Please design the lever that locks a fibre module into its cage. Datum is its pivot axis, in mm.

The cage's tongue catches a triangular post, 2.6 wide and long, whose holding face is 4.8 behind the axis and takes 90 N rearwards. The shell's underside is 0.69 above the axis; the post stands 0.65 below that underside, and must rise at least 0.2 inside it. At rest the lever can lie on the shell's floor, 0.84 above the axis.

Hooks open to the front, with a height of 1.38, carry the pivots from 3.35 to 6.4 either side of the middle; their lower jaws start only at 5.5, and reach 0.4 ahead of the axis. Above the shell's underside the arm has a channel 4.4 wide, up to 3.39 above the axis.

The release is a 0.8 wire crank of 1.0 throw, turning 3.7 ahead and 0.24 above. It points forwards at rest, swings down 90° and may run on. A spring leaf presses up ahead of the axis; its window, 2.2 wide, lies 0.5 to 1.3 ahead. 500,000 a year, up to 85 °C.

The lever is die-cast zinc, nickel plated, parted on its middle plane and drawn along the pivots.

The pull passes 0.37 mm above the axis and so turns the post outward, into the tongue. The arm is 4.2 x 1.1 mm: 92 N·mm from the pull's offset and 25 from the floor's reaction give 139 MPa, plus 19 direct, about 160 MPa. Zinc yields near 210 MPa cold; 85 °C needs a test. The 1.3 mm pivots are webbed on their front side.

The crank meets the paddle after 14°. Tipping 12° raises the post 4.8 x sin 12° = 1.0 mm, about 0.3 mm inside the shell. The paddle runs into a hollow of 1.4 mm radius that is then centred on the crank's axis, so further swing does nothing.

A nib 1.6 mm wide underneath stands in the leaf's window and keeps the pivots from sliding out forwards; its sloped back lets the leaf ride over. The post's sloped back pushes the tongue down on entry.

The part in CadQuery (millimetres):

```python
"""Latch. The crank presses its paddle down, and the post at the other end goes up into the body. At rest its arm lies on the shell's floor.
Here y counts rearwards from the module's front and z upwards from the shell's underside; the pivot axis is at y 5.7, z -0.69."""

import math

import cadquery as cq

STOP = 8.0
SHOULDER = STOP + 2.5  # the latch post's holding face
POST_W, POST_L, POST_H, POST_FLAT, POST_TAIL = 2.6, 2.6, 0.65, 0.7, 0.2  # a triangle in plan, with a ramp behind its flat
SHEET = 0.15
PLAY = 0.05
DRAFT = 0.5
LUG_X = (4.9, 6.4)
TOE_X = 5.5
EYE_PLAY = 0.08
WIRE = 0.8
BAIL_AXIS = (2.0, -WIRE / 2 - PLAY)
THROW = 1.0
PIVOT_D, WEB, TIP = 1.3, 1.2, math.radians(12)
PIVOT = (5.7, -(PIVOT_D + EYE_PLAY) / 2)
LATCH_W, HUB_W, LATCH_FRONT, PADDLE_T, BELLY, HEEL_Z, ARM_Z, TAIL_T = 4.2, 6.4, 0.7, 0.7, -1.5, -0.3, 1.25, 0.6
NIB_W, NIB_H, NIB_Y, NIB_FLAT = 1.6, 0.45, (4.6, 5.2), 0.2  # stands in a window of the leaf, and keeps the pivots in their hooks
dy, dz = BAIL_AXIS[0] - PIVOT[0], BAIL_AXIS[1] - PIVOT[1]
DWELL = (
    PIVOT[0] + dy * math.cos(TIP) + dz * math.sin(TIP),
    PIVOT[1] - dy * math.sin(TIP) + dz * math.cos(TIP),
)
DWELL_R = THROW + WIRE / 2
PADDLE_Z = DWELL[1] - DWELL_R - PADDLE_T

y, end, face = PIVOT[0], SHOULDER + POST_L, PADDLE_Z + PADDLE_T
lip = DWELL[0] + math.sqrt(DWELL_R**2 - (HEEL_Z - DWELL[1]) ** 2)  # where the dwell's arc meets the heel

# Half of the latch, mirrored at the end
latch = (
    cq.Workplane("YZ")
    .polyline([
        (LATCH_FRONT, PADDLE_Z), (DWELL[0] + 0.6, PADDLE_Z), (DWELL[0] + 1.2, BELLY), (y + 0.3, BELLY), (y + 1.7, SHEET), (end, SHEET),
        (end, SHEET + TAIL_T), (SHOULDER - 0.4, ARM_Z), (y + 0.8, ARM_Z), (y - 0.8, HEEL_Z), (lip, HEEL_Z),
    ])
    .threePointArc(
        (DWELL[0] + DWELL_R * math.sin(math.radians(30)), DWELL[1] - DWELL_R * math.cos(math.radians(30))),
        (DWELL[0], face),
    )
    .lineTo(LATCH_FRONT, face)
    .close()
    .extrude(LATCH_W / 2)
)

# Hub, pivot, and the web that backs the pivot against the pull as far as the hook's lower jaw
for under, over, reach in (y + 0.3, y + 1.3, HUB_W / 2), (y, y, TOE_X - 0.2):
    latch = latch.union(
        cq.Workplane("YZ")
        .workplane(offset=LATCH_W / 2)
        .polyline([(y - WEB, BELLY + PLAY), (under, BELLY + PLAY), (over, HEEL_Z), (y - WEB, HEEL_Z)])
        .close()
        .extrude(reach - LATCH_W / 2, taper=DRAFT)
    )
latch = latch.union(cq.Workplane("YZ").moveTo(*PIVOT).circle(PIVOT_D / 2).extrude(LUG_X[1]))

# Nib, with a ramp behind for the leaf to ride over
latch = latch.union(
    cq.Workplane("YZ")
    .polyline([(NIB_Y[0], BELLY), (NIB_Y[0], BELLY - NIB_H), (NIB_Y[0] + NIB_FLAT, BELLY - NIB_H), (NIB_Y[1], BELLY)])
    .close()
    .extrude(NIB_W / 2)
)

# Post
post = (
    cq.Workplane("XY")
    .workplane(offset=SHEET)
    .polyline([(0, SHOULDER), (POST_W / 2, SHOULDER), (POST_TAIL / 2, end), (0, end)])
    .close()
    .extrude(-SHEET - POST_H)
)
ramp = (
    cq.Workplane("YZ")
    .polyline([(SHOULDER + POST_FLAT, -POST_H), (end, -POST_H), (end, SHEET)])
    .close()
    .extrude(POST_W)
)
latch = latch.union(post).cut(ramp)

result = latch.mirror("YZ", union=True)
```
